On the left of a log grab, this piece hooks over the loader's bar and takes its locking pin. Datum: the rear face of the base plate it is welded to, and the locking pin's height; x is leftward from the grab's middle.

- Loader bar, 40 mm: centre 98 mm behind the face, 300 mm above the pin.
- Locking pin, 20 mm, along x: centre 91 mm behind the face.
- At the hook, the rib's inner face is at x = 492 mm, and a 20 mm doubler is welded to its outer side.
- At the pin, its inner face is at x = 372 mm.
- The base plate reaches from 93 mm below the pin to 352 mm above.
- Load: 20 kN pulls the hook forward against the bar, the pin takes the same rearward, and 6 kN hangs on the bar.
- 150 a year, outdoors, no press tools.

Hook and pin lie 120 mm apart sideways. Two separate ribs would leave the base plate to carry the load between them. One rib, cranked on the press brake, runs unbroken from hook to eye.

It is 15 mm S355, laser-cut and bent twice by 43° in opposite directions, so both ends stand square to the loader. The inside radius is 40 mm. At 30 mm, twice the thickness, the bends might crack: for 15 mm S355 the handbook minimum is 36 mm across the rolling direction and 40 mm along it. With 40 mm the blank may lie either way on the sheet.

The hook's seat has a 21 mm radius, 1 mm more than the bar's, and opens downward so the loader can lift into it. Behind the bar stand 24 mm of steel to take the forward pull, together with the doubler. The eye is 58 mm across with a 22 mm hole, which gives the locking pin 2 mm of play for coupling up.

CAD program (CadQuery, mm):

```python
"""Left hook rib.

X is forward, with the base plate's rear face at X = -18; Y is up, with the locking pin at Y = 238.
Z runs toward the grab's middle, from the rib's inner face at the hook.
"""

from math import cos, radians, sin, tan
import cadquery as cq

PANEL_T = 8
BRACKET_T = 10
RIB_T = 15
RIB_R = 40  # least inside radius for 15 mm S355 bent along the rolling direction
RIB_CRANK = 43
BRACKET_FACE = -PANEL_T - BRACKET_T
BRACKET_TOP, BRACKET_BOTTOM = 590, 145
HOOK_X, EYE_X, RIB_KNEE_Z = 492, 372, 432
HOOK_SEAT, HOOK_SEAT_R = (-116, 538), 21
EYE, EYE_R, EYE_D = (-109, 238), 29, 22
HOOK_NOSE = [(-50, 589, 80), (-118, 614, 48), (-161, 580, 48), (-161, 516, 8), (-144, 516, 5), (HOOK_SEAT[0] - HOOK_SEAT_R, HOOK_SEAT[1])]
HOOK_THROAT = [(HOOK_SEAT[0] + HOOK_SEAT_R, HOOK_SEAT[1]), (HOOK_SEAT[0] + HOOK_SEAT_R, 488, 60)]
RIB_EDGE, RIB_INSET = -44, 4


def slope(angle):
    return tan(radians(angle))


def k_factor(radius, t):
    return 0.38 if radius <= t else 0.43 if radius <= 3 * t else 0.5


def allowance(angle, radius, t):
    return radians(abs(angle)) * (radius + k_factor(radius, t) * t)


def outline(*corners):
    """A polygon whose corners are rounded where they carry a radius."""
    sketch = cq.Sketch().polygon([c[:2] for c in (*corners, corners[0])])
    for u, v, *radius in corners:
        if radius:
            sketch = sketch.vertices(cq.NearestToPointSelector((u, v, 0))).fillet(radius[0]).reset()
    return sketch


def folded(blank, t, bends):
    """Folds a flat blank's lower end. A bend is (height of its line, angle, inside radius), outermost first."""
    part = blank
    for y, angle, radius in bends:
        width = allowance(angle, radius, t)
        start = y + width / 2
        hinge_z = t + radius if angle > 0 else -radius
        hinge = (0, start, hinge_z), (-1, start, hinge_z)

        # the sloping edge, wrapped round the bend; the straight edge lies at the bracket's face
        sections = []
        for share in (0, 0.25, 0.5, 0.75, 1):
            line = start - width * share
            across = cq.Edge.makeLine(cq.Vector(-500, line, t / 2), cq.Vector(100, line, t / 2))
            edge = min(v.X for v in across.intersect(blank.val()).Vertices())
            corners = [(0, start, -1), (edge, start, -1), (edge, start, t + 1), (0, start, t + 1)]
            section = cq.Wire.makePolygon([cq.Vector(*c) for c in corners], close=True)
            sections.append(section.rotate(*hinge, angle * share))
        barrel = (
            cq.Workplane("XZ", origin=(0, start, 0))
            .polyline([(BRACKET_FACE, 0), (-200, 0), (-200, t), (BRACKET_FACE, t)])
            .close()
            .revolve(abs(angle), (0, hinge_z), (-angle, hinge_z))
            .intersect(cq.Workplane(obj=cq.Solid.makeLoft(sections)))
        )

        above = cq.Workplane("XZ", origin=(0, start, 0)).rect(2000, 2000).extrude(-1000)
        below = cq.Workplane("XZ", origin=(0, start - width, 0)).rect(2000, 2000).extrude(1000)
        web = part.intersect(above)
        flange = part.intersect(below).translate((0, width, 0)).rotate(*hinge, angle)
        part = web.union(barrel.add(flange), tol=1e-4)
    return part


RIB_ARC = allowance(RIB_CRANK, RIB_R, RIB_T)
RIB_SLANT = (HOOK_X - EYE_X) / sin(radians(RIB_CRANK)) - (2 * RIB_R + RIB_T) * slope(RIB_CRANK / 2)
RIB_START = RIB_KNEE_Z + RIB_R * slope(RIB_CRANK / 2)
RIB_GAIN = 2 * RIB_ARC + RIB_SLANT * (1 - cos(radians(RIB_CRANK))) - (2 * RIB_R + RIB_T) * sin(radians(RIB_CRANK))
RIB_BENDS = [(RIB_START - 1.5 * RIB_ARC - RIB_SLANT, RIB_CRANK, RIB_R), (RIB_START - RIB_ARC / 2, -RIB_CRANK, RIB_R)]


def hook_rib_blank():
    eye_z, bottom = EYE[1] - RIB_GAIN, BRACKET_BOTTOM + RIB_INSET - RIB_GAIN
    profile = outline((BRACKET_FACE, BRACKET_TOP - RIB_INSET), *HOOK_NOSE, *HOOK_THROAT, (RIB_EDGE, eye_z + 2 * EYE_R, 60),
                      (RIB_EDGE, eye_z + EYE_R, 12), (EYE[0], eye_z + EYE_R), (EYE[0], eye_z - EYE_R), (RIB_EDGE, eye_z - EYE_R, 12),
                      (RIB_EDGE, bottom, 8), (BRACKET_FACE, bottom))
    eye = cq.Workplane("XY").moveTo(EYE[0], eye_z).circle(EYE_R).extrude(RIB_T)
    pin_hole = cq.Workplane("XY").moveTo(EYE[0], eye_z).circle(EYE_D / 2).extrude(RIB_T)
    seat = cq.Workplane("XY").moveTo(*HOOK_SEAT).circle(HOOK_SEAT_R).extrude(RIB_T)
    return cq.Workplane("XY").placeSketch(profile).extrude(RIB_T).union(eye).cut(pin_hole).cut(seat)


def make_right_hook_rib():
    return folded(hook_rib_blank(), RIB_T, RIB_BENDS)


piece = make_right_hook_rib()

result = piece.mirror("XY")
```
